The robot's lift-out lithium battery is built on a flat frame, and its outward side needs a cover against rain and knocks. Sizes are from the frame's foot and centre line.

The frame is 500 mm wide at the foot and 414 mm at 222 mm up. A handle part rises from there to 280 mm, 322 mm wide at its root and 170 mm at its top, with a hand slot of 146 x 32 mm centred at 245 mm. The frame's outer corners are rounded by 12 mm. A grip plate lies on top of your piece from 207 mm up, held by ten screws through both: five at 216 mm up, 57.5 mm apart about the centre line, one on either side 106 mm out at 245 up, and three at 270 up, 57 mm apart about the centre line.

Eight more screws are yours: 183 mm out at 213 up, 213 at 156, 224 at 98 and 160 at 9, on both sides.

In the robot, guides hold the frame's lower corners. Up to 17.7 mm high, and beyond 233 mm out, only 2.3 mm in front of the frame is free. On either side a rib of the guide, 176 to 181 mm out, rises further forward, to 19.3 mm high at 32 mm in front of the frame. Elsewhere there is 51 mm.

It sits beside lithium cells, so it must not feed a flame. 40 a year.

A large, shallow, thin-walled cover at 40 a year suits thermoforming, which needs only one simple tool. I choose ABS of grade V0, because it puts itself out. The sheet starts at 3 mm and is drawn to about 2 mm.

A flat flange follows the frame and takes all eighteen screws. At 2 mm it slips into the guides. It starts 1 mm above the frame's foot, so the battery stands on its frame and not on the shell.

The bulge fills what the neighbours leave. It begins 18 mm up, above the guides, is 462 mm wide there, and ends at 204 mm, below the grip plate. It stands 49 mm forward, inside the 51 mm.

Its walls lean 3.5° so that it leaves the tool, which also keeps its underside at least 0.4 mm above the guides' rising ribs, and its outer edges are rounded by 3.5 mm so that the sheet doesn't thin there. A groove, shallow panels and side scoops break up the broad front and stiffen it. The outline, hand slot and holes are cut after forming.

The part in build123d (millimetres):

```python
"""Front shell."""

import math
from functools import cache
from build123d import *

CUT = Mode.SUBTRACT
SIDES = (1, -1)


def row(first, last, count):
    return [first + (last - first) * k / (count - 1) for k in range(count)]


def on_top(points, z):
    return [Pos(*p, z) for p in points]


CLEAR = {2: 2.4, 3: 3.4, 4: 4.5, 5: 5.5, 6: 6.6, 8: 9}
SHELL_WALL = 2
PACK_FOOT_HALF, PACK_TOP_HALF, PACK_H = 250, 207, 222
GRIP_HALF = 151
GRIP_TOP_HALF = 85
GRIP_TOP = 280
GRIP_SLOT, GRIP_SLOT_Y = (146, 32), 245
FRONT_DEPTH = 49
FRONT_OUTLINE = [(-231, 18), (231, 18), (196, 204), (-196, 204)]
GRIP_SCREWS = [(x, 216) for x in row(-115, 115, 5)] + [(s * 106, GRIP_SLOT_Y) for s in SIDES] + [(x, 270) for x in row(-57, 57, 3)]
FRONT_SCREWS = [(s * x, y) for s in SIDES for x, y in ((183, 213), (213, 156), (224, 98), (160, 9))]


def holes(places, d, depth):
    with Locations(*places):
        Cylinder(d / 2, depth, align=(Align.CENTER, Align.CENTER, Align.MAX), mode=CUT)


def outline(points, radius=0, plane=Plane.XY):
    with BuildSketch(plane) as sketch:
        Polygon(*points, align=None)
        if radius:
            fillet(sketch.vertices(), radius)
    return sketch.sketch


def slab(points, thickness, radius=0, plane=Plane.XY, mode=Mode.ADD):
    extrude(outline(points, radius, plane), amount=thickness, dir=plane.z_dir, mode=mode)


def windows(rows, radius, thickness, plane=Plane.XY, mode=CUT):
    """Rounded rectangles, each as x, y, length, width."""
    with BuildSketch(plane) as sketch:
        for x, y, length, width in rows:
            with Locations((x, y)):
                RectangleRounded(length, width, radius)
    extrude(sketch.sketch, amount=thickness, dir=plane.z_dir, mode=mode)


def inset(points, by):
    """An anticlockwise outline with each edge moved inward."""
    by = by if isinstance(by, list) else [by] * len(points)
    lines = []
    for a, b, d in zip(points, points[1:] + points[:1], by):
        length = math.dist(a, b)
        nx, ny = (a[1] - b[1]) / length, (b[0] - a[0]) / length
        lines.append((nx, ny, nx * a[0] + ny * a[1] + d))
    return [((c1 * b2 - c2 * b1) / (a1 * b2 - a2 * b1), (a1 * c2 - a2 * c1) / (a1 * b2 - a2 * b1)) for (a1, b1, c1), (a2, b2, c2) in zip(lines[-1:] + lines[:-1], lines)]


def rectangle(x0, x1, y0, y1):
    return [(x0, y0), (x1, y0), (x1, y1), (x0, y1)]


def both_sides(half):
    """A symmetric outline from its half at +x."""
    return half + [(-x, y) for x, y in half[::-1]]


PACK_OUTLINE = both_sides([(PACK_FOOT_HALF, 0), (PACK_TOP_HALF, PACK_H), (GRIP_HALF + 10, PACK_H), (GRIP_TOP_HALF, GRIP_TOP)])
PACK_CORNER = 12


def pack_flange(thickness, lift=0):
    slab(inset(PACK_OUTLINE, [0] * (len(PACK_OUTLINE) - 1) + [lift]), thickness, PACK_CORNER)
    windows([(0, GRIP_SLOT_Y, *GRIP_SLOT)], 10, thickness)


def ridges(part, above):
    """The sharp outward edges over that height."""
    faces_at = {}
    for face in part.faces():
        for edge in face.edges().filter_by(lambda e: e.center().Z > above):
            faces_at.setdefault(edge, []).append(face.normal_at(edge @ 0.5))
    return [edge for edge, (a, b) in faces_at.items() if a.get_angle(b) > 20 and not part.is_inside(edge @ 0.5 + (a - b).normalized() * 0.3)]


@cache
def front_bulge(wall):
    """The front shell's outside, or with a wall the tool that it is formed on."""
    top = FRONT_DEPTH - wall
    recesses = [(rectangle(-9, 9, 49, 178), 4, 3)]  # centre groove, panels, side scoops, top steps: outline, depth, slope
    for s in SIDES:
        for points, depth, slope in ((rectangle(37, 172, 47, 176), 2, 3), ([(185, 92), (250, 48), (250, 166), (185, 162)], 30, 5), (rectangle(55, 160, 190, 230), 9, 2)):
            recesses.append(([(s * x, y) for x, y in points][::s], depth, slope))
    with BuildPart() as bulge:
        extrude(outline(inset(FRONT_OUTLINE, wall), 12 - wall), amount=top, taper=3.5)
        for points, depth, slope in recesses:
            lean = math.atan2(slope, depth)
            grow = wall * math.tan(math.pi / 4 - lean / 2)
            recess = extrude(outline(inset(points, -grow), slope + 3 + grow, Plane.XY.offset(top)), amount=-depth - wall / 20, taper=math.degrees(lean), mode=Mode.PRIVATE)
            add(recess.solid().fillet(2.5, recess.edges().group_by(Axis.Z)[0]) if depth > 5 else recess, mode=CUT)
        fillet(ridges(bulge.part, 3), 3.5 - wall)
    return bulge.part


bulge = front_bulge
screws = FRONT_SCREWS

with BuildPart() as shell:
    pack_flange(SHELL_WALL, 1)  # the pack stands on its frame
    add(bulge(0))
    fillet(shell.edges(Select.NEW).filter_by_position(Axis.Z, 1, 3), 1.5)
    add(bulge(SHELL_WALL), mode=CUT)
    holes(on_top(screws + GRIP_SCREWS, SHELL_WALL), CLEAR[4], SHELL_WALL)

result = shell.part
```
